- Top of an outrunner motor's rotor: it joins shaft, magnet ring and propeller, and has to cool the winding.
- Datum: the propeller hub's seat on top; depths go down from there.
- Shaft: 8.03 mm, pressed in, with a 10 mm head on top. The upper bearing's inner ring, 11.5 mm outside, is at 12 mm depth.
- Magnet ring: 70 mm outside, 66.6 mm bore, top edge at 5.5 mm, bonded.
- Hub: four M3 screws on a 13 mm square.
- Standing parts below: the winding, 40 to 57 mm in diameter, up to 6.5 mm depth; the bearing post, 26 mm outside with a 16.5 mm mouth, up to 10 mm depth.
- 3 N m, 105 N of lift and 6,300 rpm; half of the motors turn each way.
- The top must stay closed against spray.
- 3,000 a year.

Shaft and magnet ring must run true to each other at 6,300 rpm. I turn the cap from aluminium bar and cut the 8 mm bore and the ring's spigot in one chucking. The spigot is 66.55 mm, which leaves a thin, even glue gap.

The cooling is milled into the same piece. Under a closed web 2 mm thick, twenty radial channels, each 6 mm wide, run from a 48 mm eye to the rim. They fling air out above the magnet ring and draw more up past the winding. Being straight and radial, they work in either direction, so one part suits all the motors.

A 26 mm boss in the middle gives the hub's screws 8.5 mm of thread and stops 1.5 mm above the post. From it an 11 mm nose passes through the post's mouth to the bearing's inner ring. The channels' walls clear the winding by 1 mm.

The model, in build123d:

```python
"""Bell cap. The propeller hub's seat is at z = 43 (BELL_TOP); the brief's depths go down from there."""

from build123d import *

LEAD_IN = 0.5
GLUE_GAP = 0.025
BELL_D = 70
BELL_TOP = 43
BELL_RIM = 5.5
BELL_CHAMFER = 1
RING_BORE = 66.6
BELL_WEB, BELL_SPIGOT, BELL_BOSS, BELL_NOSE_D, BELL_ROOM = 2, 2, (26, 34.5), 11, 62
FAN_OUTLETS, FAN_OUTLET_W, FAN_EYE = 20, 6, 48  # a radial fan under the bell's closed top blows out through the ribbed band at its rim
UPPER_BEARING = (8, 19, 6, 11.5)
UPPER_BEARING_Z = 25
BELL_NOSE_Z = UPPER_BEARING_Z + UPPER_BEARING[2]
SHAFT_D = 8
HUB_SCREW = 6.5
HUB_SCREWS = [(x * HUB_SCREW, y * HUB_SCREW) for x in (-1, 1) for y in (-1, 1)]


def turned(*points):
    """A body of revolution about z through (radius, z) points."""
    with BuildPart() as body:
        with BuildSketch(Plane.XZ):
            Polygon(*points, align=None)
        revolve(axis=Axis.Z)
    return body.part


def bell_outside():
    rim, spigot, boss = BELL_TOP - BELL_RIM, RING_BORE / 2 - GLUE_GAP, BELL_BOSS[0] / 2
    return [(BELL_NOSE_D / 2, BELL_NOSE_Z), (BELL_NOSE_D / 2, BELL_BOSS[1]), (boss, BELL_BOSS[1]), (boss, rim - BELL_SPIGOT), (spigot - LEAD_IN, rim - BELL_SPIGOT), (spigot, rim - BELL_SPIGOT + LEAD_IN),
            (spigot, rim), (BELL_D / 2, rim), (BELL_D / 2, BELL_TOP - BELL_CHAMFER), (BELL_D / 2 - BELL_CHAMFER, BELL_TOP)]


with BuildPart() as cap:
    add(turned((SHAFT_D / 2, BELL_NOSE_Z), *bell_outside(), (SHAFT_D / 2, BELL_TOP)))
    for diameter, ceiling in ((BELL_ROOM, BELL_TOP - BELL_RIM), (FAN_EYE, BELL_TOP - BELL_WEB)):  # room for the windings, and the fan's eye
        with BuildSketch(Plane.XY.offset(ceiling)):
            Circle(diameter / 2)
            Circle(BELL_BOSS[0] / 2, mode=Mode.SUBTRACT)
        extrude(amount=BELL_NOSE_Z - ceiling, mode=Mode.SUBTRACT)
    with BuildSketch(Plane.XY.offset(BELL_TOP - BELL_WEB)):
        with PolarLocations(FAN_EYE / 2 - 1, FAN_OUTLETS):
            Rectangle(BELL_D / 2, FAN_OUTLET_W, align=(Align.MIN, Align.CENTER))
    extrude(amount=-BELL_RIM - BELL_SPIGOT, mode=Mode.SUBTRACT)
    with Locations(*((x, y, BELL_TOP) for x, y in HUB_SCREWS)):
        Hole(3 / 2)

result = cap.part
```
